The user sets the slice on a doner cutter by turning one screw with wet fingers. A full turn should change the slice by 1 mm, and the setting must stay put while the knife runs.

Measure from the outer face of the knife housing's rear plate, which is 2 mm thick with a 6.2 mm hole. The screw turns in this plate without moving along it. An M6 nut, fixed to the machine, lies 16.8 to 22 mm inside at the basic setting; from there the housing moves 2.9 mm toward the meat and 1.6 mm back. The knife motor begins 36 mm inside.

A wave washer, 6.4 × 12 mm, goes under the screw's shoulder. It is 1.3 mm high when free and gives 70 N when pressed to 0.5 mm.

The whole housing is washed daily. 150 a year.

M6 has a pitch of 1 mm, which is the turn-to-slice ratio asked for. The screw and its knob are turned in one piece from stainless 304, so there is no joint to trap fat or work loose.

Over the travel the nut meets the screw from 13.9 to 23.6 mm inside. The thread runs from 12 to 31 mm, which covers that and still ends 5 mm short of the motor.

To hold the screw in the plate, a 10 mm shoulder stands 0.6 mm outside, and a groove of 5 mm diameter takes a bought clip behind the plate. The wave washer between shoulder and plate takes up the play, and its friction keeps the setting.

The knob is 21 mm across and 8 mm long. A neck holds it 11 mm off the plate, so that fingers get round it. Its edges are chamfered.

On a smooth rim wet fingers would slip. With the clip drawn against the plate the washer stands about 0.75 mm high and presses with 48 N; at a friction of 0.2 on washer and clip, each about 4.2 mm from the axis, the screw takes 0.08 N m to turn. Wet, fatty fingers that pinch a smooth 21 mm rim with 30 N, at a friction of 0.1, give only 0.06 N m. So six flutes are milled along the rim's full length, about 5 mm wide and 2 mm deep. Thumb and finger lie in opposite flutes, whose sides lean 45°. If only a tenth of the pinch, 3 N, bears on such a side, each pushes with 3 + 27 × 0.1 = 5.7 N about 10 mm from the axis, and the two give 0.11 N m. The flutes run out through both chamfers and their edges are rounded, so they wash clean.

The part in CadQuery (millimetres):

```python
"""Thickness screw."""

import cadquery as cq

# M6, so a turn is a millimetre of slice
screw = (
    cq.Workplane("XZ")
    .polyline([
        (0, -31), (2.2, -31), (3, -30.2),
        (3, -2.85), (2.5, -2.85), (2.5, -2.1), (3, -2.1),
        (3, 0.6), (5, 0.6), (5, 11),
        (9.5, 11), (10.5, 12), (10.5, 17.5), (9, 19), (0, 19),
    ])
    .close()
    .revolve(360, (0, 0, 0), (0, 1, 0))
)

# with rounded edges
flute = (
    cq.Workplane("XY")
    .polyline([(7.6, 0), (10.1, 2.5), (9.4, 5.1), (12, 5.1), (12, -5.1), (9.4, -5.1), (10.1, -2.5)])
    .close()
    .extrude(20)
    .edges(cq.selectors.BoxSelector((10, -3, 5), (10.2, 3, 15)))
    .fillet(1)
    .edges("|Z and <X")
    .fillet(2.2)
)

# wet fingers turn the knob by these
for k in range(6):
    screw = screw.cut(flute.rotate((0, 0, 0), (0, 0, 1), 60 * k))

result = screw
```
